In a 12-tooth motor stator, each tooth needs an insulator at both ends of the stack, under its coil. The core is wound opened out, then rolled shut. Datum: stack end face; x is the radius along the tooth's middle.

- Tooth 4.6 wide, shoe ending at x 17.3, yoke starting at x 24.5; slots every 30°, mouths 2.2 wide.
- Locating hole 1.2 at x 25.2; a lock dimple, 1.2 across and 0.25 high, at x 20.5.
- Coil: 0.6 mm wire, building up 2.8 mm over the tooth's end.
- At one end only, two soldered 0.8 mm pins at x 25.2, y ±1.6; they start 1 mm above the stack. The coil's ends reach them from the tooth side.
- At that end a circuit board rests 5 mm above the stack.
- Rotor radius 16, housing radius 27.
- Winding up to 140 °C.
- 480,000 a year.

Soldering heat reaches the moulding through the pins, on top of 140 °C in service. PPS-GF40 stands both, and flows into walls of 0.8 mm.

A saddle 2 mm high with rounded edges carries the wire over the tooth's end. With 2.8 mm of coil on it the winding reaches 4.8 mm, so the two flanges are 5 mm high: they contain the coil, and the outer one carries the board. Each flange ends 0.15 mm short of the slot's middle, so neighbours clear each other when the core closes.

A peg in the yoke and two legs beside the shoe, all 2 mm long, keep the part square during winding. A pit clears the dimple.

The pins press into a boss 3.6 mm high, which grips them over 2.6 mm. The outer flange is open above it for the coil's ends. The mould parts at the foot and is gated at this boss. One shape serves both ends of the stack.

Toward the tooth the boss stands 0.5 mm out from the flange, to x 24.0, across the saddle and up to 3.6 mm. Flush with the flange, it would leave only 0.3 mm of wall between each pin hole and the coil, against 0.8 mm on the boss's other outer sides: it might not fill, and a pressed pin could split it. At x 24.0 this wall is 0.8 mm too. It may not stand out beside the tooth, where the wire rises, so 0.5 mm remains at the two inner corners where it meets the flange. Its outer corners are rounded for the wire. That leaves the coil 6.7 mm between the flanges, room for ten turns a layer; the coil's designer is asked to end the layers below 3.6 mm at x 24.0.

The upright faces of flanges, saddle, boss and legs have a draft of 0.5° a side, away from the parting at the foot, which thins a flange by 0.09 mm at its top. Without it, faces up to 5 mm deep would drag in the mould.

CAD program (build123d, mm):

```python
"""Tooth insulator."""

from math import cos, radians, sin, tan
from build123d import *

TEETH = 12
TOOTH_W = 4.6
SHOE_X = 17.3
YOKE_X = 24.5
SLOT_MOUTH = 2.2
DIMPLE_D = 1.2
DIMPLE_H = 0.25
DIMPLE_X = 20.5
BOBBIN_WALL, BOBBIN_SADDLE, BOBBIN_H, BOBBIN_FOOT, BOBBIN_LEG, BOBBIN_PLAY = 0.8, 2, 5, 26.4, 2, 0.05
PEG_X, PEG_HOLE, PEG_L = 25.2, 1.2, 2
TERMINAL_D = 0.8
TERMINAL_X = 25.2
TERMINAL_Y = 1.6
TERMINAL_BOSS = 3.6
TERMINAL_FLOOR = 1
PIN_PRESS = 0.01
BOSS_FACE = 24  # toward the tooth; leaves 0.8 of wall beside the pin holes
DRAFT = 0.5  # a side, away from the parting at the foot
BASE = (Align.CENTER, Align.CENTER, Align.MIN)
HANG = (Align.CENTER, Align.CENTER, Align.MAX)


def turn(point, angle):
    x, y = point
    return x * cos(radians(angle)) - y * sin(radians(angle)), x * sin(radians(angle)) + y * cos(radians(angle))


def outline(points, plane=Plane.XY, radius=0):
    area = sum(a[0] * b[1] - b[0] * a[1] for a, b in zip(points, [*points[1:], points[0]]))
    with BuildSketch(plane) as sketch:
        Polygon(*(points if area > 0 else points[::-1]), align=None)
        if radius:
            fillet(sketch.vertices(), radius)
    return sketch.sketch


def panel(u0, u1, v0, v1, plane=Plane.XY, radius=0):
    return outline([(u0, v0), (u1, v0), (u1, v1), (u0, v1)], plane, radius)


def brick(x0, x1, y0, y1, z0, z1, taper=0):
    with BuildPart() as part:
        extrude(panel(x0, x1, y0, y1, Plane.XY.offset(z0)), z1 - z0, taper=taper)
    return part.part


HALF_SLOT = tan(radians(180 / TEETH))
TERMINALS = [(TERMINAL_X, -TERMINAL_Y), (TERMINAL_X, TERMINAL_Y)]


def flange_section(x):
    """An insulator's flange, which ends just short of the middle of each slot."""
    return outline([(at, way * (at * HALF_SLOT - 0.15)) for at, way in ((x, -1), (x + BOBBIN_WALL, -1), (x + BOBBIN_WALL, 1), (x, 1))])


w, boss = BOBBIN_WALL, TERMINAL_Y + TERMINAL_D / 2 + BOBBIN_WALL
with BuildPart() as part:
    # the saddle, with drafted sides and its ends inside the flanges
    foot, top = TOOTH_W / 2, TOOTH_W / 2 - BOBBIN_SADDLE * tan(radians(DRAFT))
    extrude(outline([(-foot, 0), (foot, 0), (top, BOBBIN_SADDLE), (-top, BOBBIN_SADDLE)], Plane.YZ.offset(SHOE_X - w / 2)), YOKE_X - SHOE_X + w)
    fillet(part.edges().filter_by(Axis.X).group_by(Axis.Z)[-1], w)
    # a flange on the shoe and one on the yoke, which opens for the coil's ends over the terminals' boss
    for x in (SHOE_X - w, YOKE_X):
        extrude(flange_section(x), BOBBIN_H, taper=DRAFT)
    add(brick(YOKE_X + w / 2, BOBBIN_FOOT, -boss, boss, 0, TERMINAL_BOSS, DRAFT))
    # the boss's wall toward the tooth, rounded for the wire; it runs down into the saddle, so that nothing is undercut
    half = TOOTH_W / 2 - BOBBIN_PLAY
    extrude(panel(BOSS_FACE, TERMINAL_X, -half, half, radius=w / 2), TERMINAL_BOSS, taper=DRAFT)
    add(brick(BOSS_FACE, BOBBIN_FOOT, -boss, boss, TERMINAL_BOSS, BOBBIN_H + 1, -DRAFT), mode=Mode.SUBTRACT)
    with Locations(*[(x, y, TERMINAL_FLOOR) for x, y in TERMINALS]):
        Cylinder((TERMINAL_D - PIN_PRESS) / 2, BOBBIN_H, align=BASE, mode=Mode.SUBTRACT)
    # two legs astride the shoe and a peg in the yoke hold it square; a pit clears the sheet's dimple
    with BuildSketch():
        add(flange_section(SHOE_X - w))
        lip = SLOT_MOUTH / 2 - BOBBIN_PLAY
        add(outline([turn((r, way * lip), -way * 180 / TEETH) for r, way in ((15, 1), (20, 1), (20, -1), (15, -1))]), mode=Mode.SUBTRACT)
    extrude(amount=-BOBBIN_LEG, taper=DRAFT)
    with Locations((PEG_X, 0, 0)):
        Cone(PEG_HOLE / 2 - 0.1, PEG_HOLE / 2 - BOBBIN_PLAY / 2, PEG_L, align=HANG)
    with Locations((DIMPLE_X, 0, 0)):
        Cylinder(DIMPLE_D / 2 + 0.2, DIMPLE_H + 0.15, align=BASE, mode=Mode.SUBTRACT)

result = part.part
```
